Door frames and bed ends catch the rear outer corner of a robot's left upper arm, and its painted aluminium cover needs protection there over at least the top 70 mm. The corner has a 15 mm radius between a rear face and an outer face. The cover's top edge is the datum, and a cap of the same outline follows directly above it. A screw head, 7.6 mm across, sits in the rear face 12 mm below the top and 32 mm from the plane of the outer face, and must stay free. The cover may not be drilled. Knocks reach 50 N; 12 pieces a year.

With no holes allowed, the guard has to be glued, and a glued strip holds only if it lies close on the corner. I print it in PA12 with the 15 mm radius built in. Nylon is tough and takes knocks that would chip paint.

It is 2 mm thick, so it hardly widens the arm. It runs round the corner and 3 mm onto the outer face, and 9 mm onto the rear face. There it ends 4 mm short of the screw's head, so the cover still comes off with the guard in place. The glued face is about 2,970 mm², and 50 N across it is under 0.02 MPa.

The top edge stays just below the cap. The lower edge is cut at a slant, so the guard is 88 mm long at the rear and 74 mm on the outer face, which covers the 70 mm asked for. It is painted black.

The part in build123d (millimetres):

```python
"""Arm guard left."""

from functools import cache
from build123d import *

ARM_HALF = 80
ARM_DEPTH = 72
ARM_R = 15
ARM_TOP = 87
GUARD_H, GUARD_SLANT, GUARD_T, GUARD_WRAP = 90, 14, 2, 3
DOWN = (0, 0, -1)


def strip(plane, points, t, r):
    """Section of a strip with rounded corners: the points are one face, and the material lies to their left."""
    legs = [Vector(b) - Vector(a) for a, b in zip(points, points[1:])]
    with BuildSketch(plane) as sketch:
        with BuildLine():
            FilletPolyline(*points, radius=[r + t * (a.cross(b).Z > 0) for a, b in zip(legs, legs[1:])])
            offset(amount=t, side=Side.LEFT)
        make_face()
    return sketch.sketch


@cache
def make_arm_guard_left():
    """Wraps the rear outer corner under the cap. z points up, and the cover's top edge is at z = 86.8; its rear face is at x = -80 and its outer face at y = 72."""
    x, y = -ARM_HALF + ARM_R, ARM_DEPTH - ARM_R
    with BuildPart() as guard:
        extrude(strip(Plane.XY.offset(ARM_TOP - 0.5), [(-ARM_HALF, y - GUARD_WRAP - 6), (-ARM_HALF, ARM_DEPTH), (x + GUARD_WRAP, ARM_DEPTH)], GUARD_T, ARM_R), GUARD_H, dir=DOWN)
        split(bisect_by=Plane((-ARM_HALF, 0, ARM_TOP - GUARD_H + 2), z_dir=(-GUARD_SLANT, 0, ARM_R + GUARD_WRAP)))
    return guard.part


result = make_arm_guard_left()
```
